- Holds the fixed bearings of a 12 mm ball screw on a slide's end plate.
- Datum: z 0 is the end plate's outer face, z outward, centred on the screw.
- End plate: recess 26.5 wide and 8 deep, then a 22 opening; four M3 threads on a 23 square. The housing must shift up to 0.25 sideways at assembly, then be clamped.
- Two angular contact bearings 8 × 22 × 7, back to back, fill z −6 to 8. Only the ring face outside diameter 18.5 may be touched.
- A cap on the outer end reaches 1.7 in and presses on the outer rings through a shim, nominally 0.3 and chosen at assembly from 0.1 to 0.7, so that the seated cap nips them by up to 0.05; the same four screws hold it.
- A surrounding plate, from z 0 to 8, leaves a 32.2 square window.
- Thrust 250 N either way at 50 rpm; belt pull 30 N.
- Yearly number: 400.

The bearings need one true bore, square to the mounting face, so this is a turned piece: seat, spigot and flange face come from one chucking in 6061.

The seat is 22 H7 and 16 mm deep. That takes 14 mm of bearings, 0.3 of shim and 1.7 of cap, and puts the outer face at z 10. Behind the bearings a 1.5 mm lip with a 19 mm bore bears on the outer ring alone.

The spigot is 26 mm, leaving 2 mm of wall round the seat and 0.25 mm of float in the recess. It is 7.5 long, so the flange seats first. Screw holes are 3.6 mm, 0.3 each way for M3, and do not restrict the float.

The 40 mm flange is milled to 31 mm across four flats. It then fits the square window with 0.6 mm all round, more than it can shift, and keeps metal at the corners for the screws.

The part in build123d (millimetres):

```python
"""Bearing housing."""

from build123d import *

BASE_L = 130
END_T = 11
HOUSING_HOLES = 23
BEARING_D = 22
BEARING_W = 7
SPIGOT_D, SPIGOT_L, LIP_T, LIP_D = 26, 7.5, 1.5, 19
FLOAT_HOLE = 3.6  # the housing floats 0.25 each way, and is tightened in line with the nut at the drive end
FLANGE_D, FLANGE_FLATS = 40, 31
CAP_SPIGOT_L = 1.7
SHIM_T = 0.3
EDGE = 0.3
LEAD_IN = 0.5
FACE_Y = BASE_L / 2 + END_T  # the drive end plate's outer face
BEARING_Y = FACE_Y - SPIGOT_L + LIP_T
SPACER_Y = BEARING_Y + 2 * BEARING_W
CAP_Y = SPACER_Y + SHIM_T + CAP_SPIGOT_L
HOUSING_T = CAP_Y - FACE_Y


def turned(*corners):
    """Revolves an outline of (diameter, z) corners about z."""
    with BuildSketch(Plane.XZ) as outline:
        Polygon(*[(d / 2, z) for d, z in corners], align=None)
    revolve(outline.sketch, Axis.Z)


HOUSING_OUTSIDE = [(SPIGOT_D - 2 * LEAD_IN, -SPIGOT_L), (SPIGOT_D, LEAD_IN - SPIGOT_L), (SPIGOT_D, 0),
                   (FLANGE_D - 2 * EDGE, 0), (FLANGE_D, EDGE), (FLANGE_D, HOUSING_T - EDGE), (FLANGE_D - 2 * EDGE, HOUSING_T)]
HOUSING_INSIDE = [(BEARING_D + 2 * LEAD_IN, HOUSING_T), (BEARING_D, HOUSING_T - LEAD_IN), (BEARING_D, LIP_T - SPIGOT_L),
                  (LIP_D, LIP_T - SPIGOT_L), (LIP_D, -SPIGOT_L)]

# Seat 22 H7 for two 708 bearings; its lip touches the outer ring only
with BuildPart() as housing:
    turned(*HOUSING_OUTSIDE, *HOUSING_INSIDE)
    Box(FLANGE_FLATS, FLANGE_FLATS, 2 * HOUSING_T, mode=Mode.INTERSECT)
    with GridLocations(HOUSING_HOLES, HOUSING_HOLES, 2, 2):
        Hole(FLOAT_HOLE / 2)

result = housing.part
```
